- Carries two plate nests, 163 mm apart, and is pushed sideways to bring either under a pipetting head. Bench width including travel: 600 mm.
- Datum: left nest's centre, on the slider's underside; x right, y back.
- Nests on top: left 164 x 108, right 135 x 108 mm, both y −57 to 51. M3 screws: left from above at x ±78, y −51 and −9; right from below at x 163 ±55, y −51 and 47.
- Rail underneath: 226 x 15 mm, centred at x 81.5, six holes at 40 pitch, 5.5 mm under the M3 heads. Its carriage is fixed below the head.
- Table: spring ball, 3.5 mm, at y 30; buffer faces 69.5 either side of the carriage's centre, y 20; arms 1.5 mm below the slider, y 15 to 55.
- Column: y 56.5.
- Tip pressing: 768 N on a 127.76 x 85.48 mm foot in the right nest, above the carriage.
- Ethanol; 400 a year.

With 345 mm of length and 163 mm of travel the slider sweeps 508 of the 600 mm allowed. It is 112 mm deep, which leaves 1.5 mm to the column.

It is milled from 6061, 7 mm thick, so that M3 x 12 rail screws get 6.5 mm of thread and stay below the top face. If the foot's long edges carried all of the pressing force, the 99 mm of plate beside the rail would see 384 × 35 / (99 × 7² / 6) = 17 MPa.

- **Stations:** two 2.8 mm pockets, 163 mm apart, let the ball sink in 0.7 mm. Anodising protects them from its wear.
- **End stops:** M6 threads at x −74.5 and 237.5 take cap screws, whose 10 mm heads meet the buffers.
- **Right nest's screws:** countersunk, because the arms pass 1.5 mm below and a button head is 1.65 mm high.
- **Rail:** two dowels along its edge set its line before it is screwed down.
- **Finger pads:** two hang 3.5 mm below the front.

The model, in CadQuery:

```python
"""Slider. The brief's datum, the left nest's centre on the underside, is at (0, -58, 90) here."""

import cadquery as cq

SIDES = (-1, 1)
CLEARANCE = {3: 3.4, 4: 4.5, 5: 5.5}
DOWEL = 5  # in reamed holes
SLOT_X = 62.5
RAIL_PITCH = 40
BUFFER = 3
AXIS_Y = -58
ARM_T = 4
SLIDER_Z = 90
NEST_Z = 97
STATION = 163
CROSS_L = 226
NEST_Y = (-57, 51)  # front and back, from the head's axis
DETENT_Y = -28


def rail_holes(x, y, length):
    count = (length - 12) // RAIL_PITCH + 1
    return [(x + (k - (count - 1) / 2) * RAIL_PITCH, y) for k in range(count)]


def datum_pins(x, y, length):
    """A rail is pushed against two pins before it is screwed down."""
    return [(x + s * (length / 2 - 12), y - 7.5 - DOWEL / 2) for s in SIDES]


def underside(x, y):
    """A workplane on the slider's lower face, looking down."""
    return cq.Workplane(cq.Plane((x, y, SLIDER_Z), (1, 0, 0), (0, 0, -1)))


BAR_SCREWS = [(a * 78, AXIS_Y - 30 + b * 21) for a in SIDES for b in SIDES]
CROSS_RAIL_PINS = datum_pins(STATION / 2, AXIS_Y, CROSS_L)
SLIDER_STOPS = [(x + s * (SLOT_X + ARM_T + BUFFER + 5), -38) for s, x in zip(SIDES, (0, STATION))]

y0, y1 = AXIS_Y + NEST_Y[0], -3
slider = (
    cq.Workplane("XY", origin=(-95, y0, SLIDER_Z + 2))
    .box(345, y1 - y0, NEST_Z - SLIDER_Z - 2, centered=False)
    .edges("|Z")
    .fillet(3)
    .faces(">Z")
    .edges()
    .chamfer(0.6)
)
slider = slider.union(
    cq.Workplane("XY", origin=(-80, y0, SLIDER_Z)).box(STATION + 160, y1 - y0, 2, centered=False)
)

# finger pads
slider = slider.union(
    cq.Workplane("XY", origin=(0, -104, 86.5))
    .pushPoints([(STATION - 36, 0), (STATION + 36, 0)])
    .box(24, 8, SLIDER_Z - 86.5, centered=(True, True, False))
    .edges("|Z")
    .fillet(2)
)

under = rail_holes(STATION / 2, AXIS_Y, CROSS_L)
slider = (
    slider.copyWorkplane(cq.Workplane("XY", origin=(0, 0, NEST_Z)))
    .pushPoints(under + BAR_SCREWS)
    .hole(3)
    .pushPoints(SLIDER_STOPS)
    .hole(6)
    .pushPoints(CROSS_RAIL_PINS)
    .hole(DOWEL)
    .pushPoints([(-90, -8), (245, -8)])
    .hole(2)
)

# nest screws, for ISO 10642
slider = (
    slider.copyWorkplane(underside(STATION, AXIS_Y - 2))
    .rarray(2 * 55, 2 * 49, 2, 2)
    .cskHole(CLEARANCE[3], 6.8, 90)
)

# station detents
slider = (
    slider.copyWorkplane(underside(0, DETENT_Y))
    .pushPoints([(0, 0), (STATION, 0)])
    .hole(2.8, 1.5)
)

result = slider
```
